A servo motor hangs below a slide's drive housing, and this part joins the two around their coupling. Datum: motor axis and the housing's seat face, heights downward.

- Housing: 48 mm register bore, M5 threads at 30 × 54 mm, hole for a 3 mm dowel 29 mm to the side
- The beam's flange hangs 5 mm below the seat, 39 mm from the axis, and must not be touched
- Coupling: 30 mm across; upper hub ends 4 mm down, 13 mm gap to the lower hub, motor shaft 1 mm proud of that hub
- Motor: 60 mm square flange, pilot 50 × 3 mm, four M5 on a 70 mm circle, 30 mm shaft, 1.4 kg
- Motor cover: tube 84 × 70 mm outside, 2 mm walls, its middle 3 mm from the axis, away from the beam; M3 screws at 74 × 48 mm, in ports inside the tube that leave 67.6 mm between them lengthwise
- Low mass; 1,200 a year

The coupling fixes the height: 4 + 13 - 1 + 30 = 46 mm from seat to motor face.

The outside follows the cover's 84 × 70 mm. A 42 mm bore clears the coupling, and two hollows beside it save nearly 90 g (21 × 34 × 46 mm of aluminium). All of this runs straight through, so the part is a sawn 6063-T6 profile with both ends milled.

On top a spigot of 47.95 mm centres it in the housing. Below, a 50.02 mm recess takes the motor's pilot. The housing screws' heads are sunk 5.5 mm under the motor flange, so the mount goes on first and the motor after it.

The lowest 2 mm are stepped in to locate the cover. Toward the beam's flange the side is relieved by 0.5 mm, so the mount seats on the housing alone and the shafts stay in line. The outside is painted.

The part in build123d (millimetres):

```python
"""Motor mount. z runs upward and x away from the beam; the housing's seat is at z = 5, the motor axis at x = -3, y = 0."""

import math
from build123d import *

BODY_L = 1030
BODY_W = 70
EDGE_R = 3
DOWEL_DEPTH = 4.5
DOWEL_TIGHT = 2.98
LEAD = 0.5                                             # lead-in on seats, spigots and shafts
DRIVE_X = 1143
FLANGE_T = 12
HOUSING_Z = 5
CBORE_D, CBORE_DEPTH = 9.2, 5.5                        # for M5 cap screws
RECESS_D, SPIGOT_H, SPIGOT_PLAY = 48, 2.5, 0.05
COLUMN_L = 84
MOUNT_Z = -39
COVER_WALL = 2
MOUNT_BORE, MOUNT_STEP, MOUNT_STEP_L = 42, 2, 67
MOUNT_GAP = 0.5                                        # the mount seats on the housing alone, clear of the beam's flange
MOUNT_STEP_W = BODY_W - 2 * COVER_WALL - 0.4
MOUNT_CELLS, MOUNT_CELL_W = ((-35, 8), (31.5, 13)), 34 # middle and length of its two hollows
MOUNT_SCREWS = (30, 54)
MOUNT_DOWEL = (0, 29)
COVER_SCREWS = (74, 48)
COVER_THREAD = 6.5
MOTOR_PCD = 70
MOTOR_THREAD = 10
PILOT_D = 50
PILOT_H = 3
PILOT_BORE, PILOT_DEPTH = PILOT_D + 0.02, PILOT_H + 0.5
MOTOR_Z = MOUNT_Z - MOUNT_STEP
BODY_X = 62
FLANGE_X = BODY_X + BODY_L
HOUSING_X = FLANGE_X + FLANGE_T
COLUMN_X = HOUSING_X + COLUMN_L / 2
AXIS_IN_COLUMN = DRIVE_X - COLUMN_X
SCREWS = {3: (0.5, 3.4, 5.5, 2.5), 4: (0.7, 4.5, 7, 3), 5: (0.8, 5.5, 8.5, 4), 6: (1, 6.6, 10, 5)}
CLEAR = {d: row[1] for d, row in SCREWS.items()}
HANG = (Align.CENTER, Align.CENTER, Align.MAX)


def grid(a, b, at=(0, 0)):
    return [(at[0] + i * a / 2, at[1] + j * b / 2) for i, j in ((-1, -1), (1, -1), (1, 1), (-1, 1))]


def ring(d, count, start=0):
    return [(d / 2 * math.cos(a), d / 2 * math.sin(a)) for a in (math.radians(start + 360 * k / count) for k in range(count))]


MOTOR_SCREWS = ring(MOTOR_PCD, 4, 45)


def on_top(z, spots, way=1):
    """Places (x, y) on a face that looks up or down."""
    return [Location((x, y, z), (0 if way > 0 else 180, 0, 0)) for x, y in spots]


def bore(d, depth, lead=0):
    Cylinder(d / 2, depth, align=HANG, mode=Mode.SUBTRACT)
    if lead:
        Cone(d / 2, d / 2 + lead, lead, align=HANG, mode=Mode.SUBTRACT)


def tap_drill(d, thread):
    """Diameter and depth of the hole under a blind thread."""
    return d - SCREWS[d][0], thread + 3 * SCREWS[d][0]


def tapped(d, thread):
    bore(d, thread)
    bore(*tap_drill(d, thread))


def mount_section():
    with BuildSketch() as section:
        RectangleRounded(COLUMN_L, BODY_W, EDGE_R)
        with Locations((AXIS_IN_COLUMN, 0)):
            Circle(MOUNT_BORE / 2, mode=Mode.SUBTRACT)
        with Locations(*grid(*MOUNT_SCREWS, (AXIS_IN_COLUMN, 0))):
            Circle(CLEAR[5] / 2, mode=Mode.SUBTRACT)
        for middle, length in MOUNT_CELLS:
            with Locations((middle, 0)):
                RectangleRounded(length, MOUNT_CELL_W, 3, mode=Mode.SUBTRACT)
    return section.sketch


axis = (AXIS_IN_COLUMN, 0)
with BuildPart() as mount:
    extrude(Plane.XY.offset(MOTOR_Z) * mount_section(), HOUSING_Z - MOTOR_Z, dir=(0, 0, 1))
    with BuildSketch(Plane.XY.offset(MOTOR_Z)):
        Rectangle(COLUMN_L, BODY_W)
        RectangleRounded(MOUNT_STEP_L, MOUNT_STEP_W, EDGE_R, mode=Mode.SUBTRACT)
    extrude(amount=MOUNT_STEP, mode=Mode.SUBTRACT)
    with Locations((-COLUMN_L / 2, 0, HOUSING_Z)):
        Box(MOUNT_GAP, BODY_W, HOUSING_Z + MOUNT_GAP, align=(Align.MIN, Align.CENTER, Align.MAX), mode=Mode.SUBTRACT)
    with BuildSketch(Plane.XY.offset(HOUSING_Z)):
        with Locations(axis):
            Circle((RECESS_D - SPIGOT_PLAY) / 2)
            Circle(MOUNT_BORE / 2, mode=Mode.SUBTRACT)
    extrude(amount=SPIGOT_H)
    chamfer(mount.faces().sort_by(Axis.Z)[-1].outer_wire().edges(), LEAD)
    with Locations(*on_top(MOTOR_Z, [axis], -1)):
        bore(PILOT_BORE, PILOT_DEPTH, LEAD)
    with Locations(*on_top(MOTOR_Z, grid(*MOUNT_SCREWS, axis), -1)):
        bore(CBORE_D, CBORE_DEPTH)
    with Locations(*on_top(MOTOR_Z, [(axis[0] + x, y) for x, y in MOTOR_SCREWS], -1)):
        tapped(5, MOTOR_THREAD)
    with Locations(*on_top(MOUNT_Z, grid(*COVER_SCREWS), -1)):
        tapped(3, COVER_THREAD)
    with Locations((axis[0] + MOUNT_DOWEL[0], MOUNT_DOWEL[1], HOUSING_Z)):
        bore(DOWEL_TIGHT, DOWEL_DEPTH, 0.3)

result = mount.part
```
